Turning a handwheel drives a worm through this part, in a valve gearbox that stands in the rain. Distances run from the middle of the worm: the worm has a 15 mm bore and a 4 mm cross hole at 14 mm; bushes of 15 mm bore lie between 29.5 and 39.5 mm on both sides, with a closed cap just beyond on one side and a rubber lip seal from 39.5 to 46.5 mm on the other; and the wheel's hub, also bored 15 mm, runs from 81 to 110 mm with a 5 mm cross hole at 90 mm, at right angles to the worm's. A 300 N pull acts at the wheel's rim, 133 mm out and 62 mm off the axis; 3,000 a year.

One plain diameter does every job here: worm, bushes, seal and wheel all share a 15 mm bore. So the shaft is 5/8 inch C45 bar, faced, cross drilled and centreless ground to 14.95 mm, with no shoulder to turn. The worm locates it endways.

At the outer bush the pull bends it with 300 × 93.5 = 28 Nm, or 28,000 / 328 = 85 MPa, and twists it with 18.6 Nm, or 28 MPa. Plain C45 bears that unhardened.

It runs from 38.5 mm on the capped side, 1 mm short of the cap, to 108 mm, 2 mm inside the wheel's hub. Both ends have 1 mm chamfers, which lead it through the bushes and the seal's lip. Cross holes of 4 and 5 mm take spring pins. Zinc plating keeps rust from the part that stands outside.

CAD program (CadQuery, mm):

```python
"""Input shaft."""

import cadquery as cq

PLAY = 0.05
WORM_L = 40
SHAFT_BUSH = (15, 21, 10)  # pressed in from outside, flush with the floor of the seal's seat
SHAFT_D, WHEEL_PIN_D = SHAFT_BUSH[0], 5
SHAFT_FROM, SHAFT_TO, WORM_PIN_D = -38.5, 108, 4
WORM_PIN_X = WORM_L / 2 - 1.5 * WORM_PIN_D  # in the collar, 1.5 d from the worm's end
WHEEL_X = 81
WHEEL_PIN_Z = 9

shaft = (
    cq.Workplane("XY", origin=(0, 0, SHAFT_FROM))
    .circle((SHAFT_D - PLAY) / 2)
    .extrude(SHAFT_TO - SHAFT_FROM)
    .faces("<Z or >Z")
    .edges()
    .chamfer(1)
)

worm_pin = (
    cq.Workplane("YZ", origin=(0, 0, WORM_PIN_X))
    .circle(WORM_PIN_D / 2)
    .extrude(SHAFT_D, both=True)
)
wheel_pin = (
    cq.Workplane("XZ", origin=(0, 0, WHEEL_X + WHEEL_PIN_Z))
    .circle(WHEEL_PIN_D / 2)
    .extrude(SHAFT_D, both=True)
)

result = shaft.cut(worm_pin).cut(wheel_pin)
```
